The grip of a reel's crank spins on this part, which stands up from the end of the arm. Zero is the top of the arm's 12 mm boss.

- Arm: 7 mm square hole, 4.8 mm deep from zero, with an M5 × 6 screw and a 1 mm washer from below.
- Lower bearing: 7 × 11 × 3 mm, from 2.2 to 5.2 mm; only its inner ring may rest on your part.
- Upper bearing: 5 × 9 × 3 mm, from 57.2 to 60.2 mm, kept on by an M3 × 6 screw and a washer.
- Grip stem round it: 8 mm bore between the bearings.

The grip must spin freely, with slight end play. The hand pushes sideways with up to 120 N, 58.2 mm above zero. The part must not work loose as the grip turns. Expect salt spray; 3,000 a year.

This is a cantilever, so its root decides. At the foot of the lower bearing's seat the moment is 120 N × 56 mm = 6.7 Nm. The section there is 6.99 mm outside with a 4.2 mm pilot hole, which gives 230 MPa. Hardened 420 stainless takes that with margin. Salt left on it can still rust and pit it, even passivated, so the spindle must be greased at assembly, except in its two threads, which must stay clean for the screws' thread lock, and the reel rinsed with fresh water after use.

A 6.95 mm square, 4.6 mm long, keys the spindle to the arm, so grip friction can't unscrew it. It stops 0.2 mm short of the washer, and the screw pulls the 11.4 mm flange hard onto the boss. An 8.2 mm step lifts the lower bearing so that only its inner ring touches.

Above that the spindle tapers to 6 mm, clear of the stem, and ends in a 4.99 mm journal. The tip stands 0.2 mm past the upper bearing, so the end washer leaves the play asked for. It is turned, milled, threaded, hardened, ground and passivated.

CAD program (FreeCAD, mm):

```python
"""Grip spindle."""

import FreeCAD as App
import Part
from FreeCAD import Vector

ARM_Z = 68
ARM_T = 5
SQUARE = 7
PLAY = 0.05
ARM_DROP = 12.5
ARM_BOSS_H = 0.8
SPINDLE_Z = ARM_Z - ARM_DROP + ARM_T + ARM_BOSS_H
STEM_Z = 63.5
STEM_END = 58
SPINDLE_THREAD = 7
ROOT_THREAD = 6.1
SPINDLE_STEP = STEM_Z - SPINDLE_Z
SPINDLE_L = SPINDLE_STEP + STEM_END + 0.2
SPINDLE = [(0, -4.6), (8.6, -4.6), (9.2, -4.3), (9.2, 0), (11.4, 0), (11.4, 1.8), (8.2, 1.8), (8.2, SPINDLE_STEP),
           (6.99, SPINDLE_STEP), (6.99, 6), (6, SPINDLE_L - 3.5), (4.99, SPINDLE_L - 3.5), (4.99, SPINDLE_L),
           (0, SPINDLE_L)]  # a square keys it to the arm


def tapped(d, pitch, z, depth):
    """A blind thread from a face at z, and its pilot hole, two pitches deeper."""
    start = Vector(0, 0, z)
    direction = Vector(0, 0, depth)
    thread = Part.makeCylinder(d / 2, abs(depth), start, direction)
    pilot = Part.makeCylinder((d - pitch) / 2, abs(depth) + 2 * pitch, start, direction)
    return thread.fuse(pilot)


side = SQUARE - PLAY
root = Vector(0, 0, SPINDLE[0][1])
around_square = Part.makeCylinder(12 / 2, -SPINDLE[0][1], root).cut(
    Part.makeBox(side, side, -SPINDLE[0][1], root + Vector(-side / 2, -side / 2, 0))
)

points = [Vector(d / 2, 0, z) for d, z in SPINDLE]
profile = Part.Face(Part.makePolygon(points + points[:1]))
spindle = profile.revolve(Vector(0, 0, 0), Vector(0, 0, 1), 360)
spindle = spindle.cut(around_square)
spindle = spindle.cut(tapped(5, 0.8, SPINDLE[0][1], ROOT_THREAD))
spindle = spindle.cut(tapped(3, 0.5, SPINDLE_L, -SPINDLE_THREAD))

result = spindle.removeSplitter()
Part.show(result)
```
